Between the gear and the motor of a robot joint we need a part that carries the motor shaft's front bearing and keeps that shaft true to the gear.

Measure from the housing's web, toward the gear. The housing bore is Ø142. The gear's brim stands at 8 mm and has a recess, Ø118 and 1.6 deep; the wave generator on the shaft must run true to it within hundredths. Twelve M5 screws on Ø132 pass through from gear to web, and a 3 mm dowel stands in the web midway between two of them, on the same circle.

The bearing is 40 × 52 × 7 and lies flush with the web. It takes the wave generator's thrust both ways. Next to it, toward the gear, the shaft carries a snap ring of Ø43.6. A 40 × 52 × 5 shaft seal, from 9.5 to 14.5, keeps the gear's grease out of the motor; there it may use the room inside Ø81. Peak joint torque is 433 Nm.

Everything here depends on two diameters being concentric: the bearing seat and the pilot that enters the gear. So this is a turned part, in 6061-T6 from a sawn slug, with both cut in one chucking from the gear's side. The seat opens toward the web, so a back-boring bar cuts it through the lip's bore.

A pilot 1 mm high enters the gear's recess with 0.015 mm of play. The rim in the housing is 0.07 under its bore, loose enough to leave the centring to the pilot. The plate is 8 mm thick between brim and web, and the gear's screws clamp it, so it needs none of its own.

The bearing's seat is Ø52.02, which leaves room for a bond; the bond carries thrust away from the shoulder. That shoulder is a lip 2.5 mm thick with a Ø49.5 bore, and it also separates bearing and seal. A Ø58 hub reaches into the gear and gives the seal 3 mm of wall. The dowel's hole is Ø3.1, as it only sets the angle.

The model, in CadQuery:

```python
"""Large adapter plate. The housing's web is at z = 62 and the gear lies toward -z, so the brief's measures run down from there."""

import cadquery as cq

SLIP = 0.07
RING_PLAY = 0.02
GEAR_PILOT = 1
GEAR_FIT = 0.015
LEAD_IN, BREAK = 0.5, 0.3
SNAP_ROOM = 2.5
GEAR_COUNT = 12
MOTOR_DOWEL = (3, 8)
CLEAR = {3: 3.4, 4: 4.5, 5: 5.5, 6: 6.6, 8: 8.5, 10: 11}

gear_d, gear_pcd, brim_d = 142, 132, 118
gear_z, spline_w, roller_w, brim_w = 11, 14, 25, 4
seal_w = 5
screw, gear_start = 5, 15
bearing_d, bearing_w = 52, 7  # 6808

gear_top = gear_z + spline_w + roller_w + brim_w
web_z = gear_top + 1 + bearing_w
bearing_z = web_z - bearing_w
seal_top = bearing_z - SNAP_ROOM
dowel_angle = gear_start + 165

# The front bearing is bonded in it, and takes the wave generator's thrust both ways. Its pilot enters the gear.
hub, pilot = seal_top - seal_w, gear_top - GEAR_PILOT
bore_r = bearing_d / 2
hub_r = bore_r + 3
seat_r = (bearing_d + RING_PLAY) / 2
lip_r = (bearing_d - 2.5) / 2
pilot_r = (brim_d - GEAR_FIT) / 2
plate_r = (gear_d - SLIP) / 2

plate = (
    cq.Workplane("XZ")
    .polyline([
        (bore_r, hub + LEAD_IN), (bore_r + LEAD_IN, hub),
        (hub_r - LEAD_IN, hub), (hub_r, hub + LEAD_IN),
        (hub_r, pilot),
        (pilot_r - BREAK, pilot), (pilot_r, pilot + BREAK),
        (pilot_r, gear_top),
        (plate_r, gear_top),
        (plate_r, web_z - LEAD_IN), (plate_r - LEAD_IN, web_z),
        (seat_r + LEAD_IN, web_z), (seat_r, web_z - LEAD_IN),
        (seat_r, bearing_z),
        (lip_r, bearing_z),
        (lip_r, seal_top),
        (bore_r, seal_top),
    ])
    .close()
    .revolve(360, (0, 0), (0, 1))
)

screw_holes = (
    cq.Workplane("XY", origin=(0, 0, gear_top))
    .polarArray(gear_pcd / 2, gear_start, 360, GEAR_COUNT)
    .circle(CLEAR[screw] / 2)
    .extrude(web_z - gear_top)
)
dowel_hole = (
    cq.Workplane("XY", origin=(0, 0, gear_top))
    .polarArray(gear_pcd / 2, dowel_angle, 360, 1)
    .circle((MOTOR_DOWEL[0] + 0.1) / 2)
    .extrude(web_z - gear_top)
)

result = plate.cut(screw_holes).cut(dowel_hole)
```
